Top plate of a benchtop pipetting machine, 150 a year. It ties four posts together and carries a gantry underneath. Origin at its centre, x right, y back, mm.
- Posts: M6 threads at (±355.1, ±237.4) and (±332.4, ±260.1).
- Two parallel profile rails hang at x = ±280, with M5 holes every 60 from y = -11 to 229.
- Worst upward push on one rail: 600 x 541 / 560 = 580 N.
- Belt drive below: motor block at (0, 225), M5 threads at x = ±21.5; idler on an M5 bolt at (0, -165), adjustable by 6.
- A tow plate, x = 204 to 206, rises through from the gantry, cables on its right. It spans y = 58 to 78 and travels ±103. Its upper arm, y = -88 to 78, enters from below at assembly.
- A tray lies flat over the motor block.
- The cap leaves 742.6 x 552.6.
- Smaller parts also fasten to the plate: fascias, the tray, a drag chain's anchor, the gantry's end stops and sensor, a circuit board, the cap's pillars and cable ties. The power supply's screw heads and the wires need holes too. The model gives their places.

Rails, belt drive and posts have to line up with each other, so one flat plate carries them all. It is milled from 10 mm aluminium 6061-T6. Both rails' threads are drilled from one zero, but that alone doesn't make the rails parallel: their 6 mm holes leave an M5 screw 0.5 of play to each side. So the first rail is set along a straightedge, and the second parallel to it with a dial indicator, before the screws are tightened.

The tip load presses the rails against the plate, so their screws only take tilting and the gantry's weight. The 10 mm also holds counterbores 5.5 deep for the motor block's M5 screws. Their heads end 0.5 below the surface, and the tray lies flat over them.

The idler's slot is 12 x 5.5, which gives its bolt 7 of movement for tensioning.

The tow plate's slot is 24 wide and runs from y = -94 to 189. At the rear it leaves 8 beyond the travel. Its front end is set by the 166 long arm that must come up through it. The 17 to the right of the tow plate is for the cables.

At 741 x 551, the plate clears the cap by 0.8 all round.

The model, in CadQuery:

```python
"""Top frame. Heights count from the bench: the plate lies at z = 597 to 607."""

import math
import cadquery as cq


def row(pitch, count=2, middle=0):
    return [middle + pitch * (k - (count - 1) / 2) for k in range(count)]


def grid(xs, ys):
    """A point at each x and y."""
    return [(x, y) for x in xs for y in ys]


def turned(x, y, turn, along, across=0):
    """A point along and across from x, y, in a frame turned by this angle."""
    a = math.radians(turn)
    return (x + along * math.cos(a) - across * math.sin(a), y + along * math.sin(a) + across * math.cos(a))


WIDTH, DEPTH, HEIGHT, CORNER_R = 749, 559, 648, 22
FRAME_Z = 597
FRAME_T = 10
FRAME_INSET = 4
CAP_WALL = 3
FRAME_TOP = FRAME_Z + FRAME_T
GROOVE_AT = 45.5
CORNERS = [(x * WIDTH / 2, y * DEPTH / 2, 45 + 90 * k) for k, (x, y) in enumerate([(-1, -1), (1, -1), (1, 1), (-1, 1)])]
RAIL_PITCH = 60
RUNNER_L = 77.5
TIE_ARM = 9
BUFFER_D = 16
CHAIN_R = 28
CHAIN_H = 15
Y_TRAVEL = 103
Y_CENTRES = 390
BEAM_Y = (58, 78)
Y_RAIL_X, Y_RAIL_Y = row(560), 109
Y_MOTOR_Y = 225
ANCHOR_X, Y_CHAIN_Y, CHAIN_SPAN = 278, -88, 2 * CHAIN_R + CHAIN_H + 1
TOWER_X = ANCHOR_X - CHAIN_SPAN
BUFFER_ASIDE, Y_SQUEEZE = 18.5, 1  # the gantry's travel ends this deep in its buffers, short of the posts
Y_STOPS = grid([x + BUFFER_ASIDE for x in Y_RAIL_X], row(2 * (Y_TRAVEL - Y_SQUEEZE) + RUNNER_L + BUFFER_D, 2, Y_RAIL_Y))
TRAY_X = (-270, 25)
SUPPLY = (-170, 190)
PILLAR_L = 40
MAIN_BOARD = (155, 229)
MAIN_HOLES = grid(row(150, 2, MAIN_BOARD[0]), row(76, 2, MAIN_BOARD[1]))
CAP_PILLARS = grid(row(310, 3), row(200))
WIRE_HOLES = [(52, Y_MOTOR_Y), (-203, -235)]
Y_SENSOR = (52, BEAM_Y[1] + Y_TRAVEL - 5)
FRAME_TIES = [
    (335, -195, 0), (335, -20, 0), (305, 165, 50), (-330, 195, 20), (-150, 113, -90), (40, 120, -70), (-170, -195, -60), (40, -70, -50), (145, 110, 0),
    (270, -43, 180), (245, 165, 45), (68, 148, -70)]

FRAME_SCREWS = [turned(*corner, 43.5, y) for corner in CORNERS for y in row(32)]
FASCIA_SCREWS = grid(row(170, 3), row(DEPTH - 2 * 10.5)) + grid(row(WIDTH - 2 * 10.5), row(170, 3))

# plate
frame = (
    cq.Workplane("XY", origin=(0, 0, FRAME_Z))
    .rect(WIDTH - 2 * FRAME_INSET, DEPTH - 2 * FRAME_INSET)
    .extrude(FRAME_T)
    .edges("|Z")
    .fillet(CORNER_R - FRAME_INSET)
)

# window for the tow plate and its cables
y0, y1 = Y_CHAIN_Y - 6, BEAM_Y[1] + Y_TRAVEL + 8
window = (
    cq.Workplane("XY", origin=(TOWER_X + 5, (y0 + y1) / 2, FRAME_Z))
    .rect(24, y1 - y0)
    .extrude(FRAME_T)
    .edges("|Z")
    .fillet(7)
)

# the idler slides here to tension the belt
slot = (
    cq.Workplane("XY", origin=(0, Y_MOTOR_Y - Y_CENTRES, FRAME_Z))
    .slot2D(12, 5.5, 90)
    .extrude(FRAME_T)
)
frame = frame.cut(window).cut(slot)

# screw holes
frame = (
    frame.faces(">Z").workplane(origin=(0, 0, FRAME_TOP))
    .pushPoints(FRAME_SCREWS).hole(6.6)
    .pushPoints(grid(row(43), [Y_MOTOR_Y])).cboreHole(5.5, 10, FRAME_T - 4.5)
    .pushPoints(grid(Y_RAIL_X, row(RAIL_PITCH, 5, Y_RAIL_Y))).hole(5)
    .pushPoints(FASCIA_SCREWS).hole(4)
    .pushPoints(grid((TRAY_X[0] + 8, TRAY_X[1] - 8), (133, 250))).hole(4)
    .pushPoints(grid([ANCHOR_X + 14], row(18, 2, Y_CHAIN_Y + 18))).hole(4)
    .pushPoints([turned(*tie, TIE_ARM) for tie in FRAME_TIES]).hole(3)
    .pushPoints(Y_STOPS).hole(5)
)

# sensor, board, pillars, supply, posts' grooves and wires
frame = (
    frame.faces(">Z").workplane(origin=(0, 0, FRAME_TOP))
    .pushPoints([Y_SENSOR]).hole(8)
    .pushPoints(MAIN_HOLES).hole(3)
    .pushPoints(CAP_PILLARS).cboreHole(3, 10, FRAME_TOP - (HEIGHT - CAP_WALL - PILLAR_L))
    .pushPoints(grid(row(117, 2, SUPPLY[0]), row(77, 2, SUPPLY[1]))).hole(8.5)
    .pushPoints([turned(*corner, GROOVE_AT) for corner in CORNERS]).hole(8.5)
    .pushPoints(WIRE_HOLES).hole(11)
)

result = frame
```
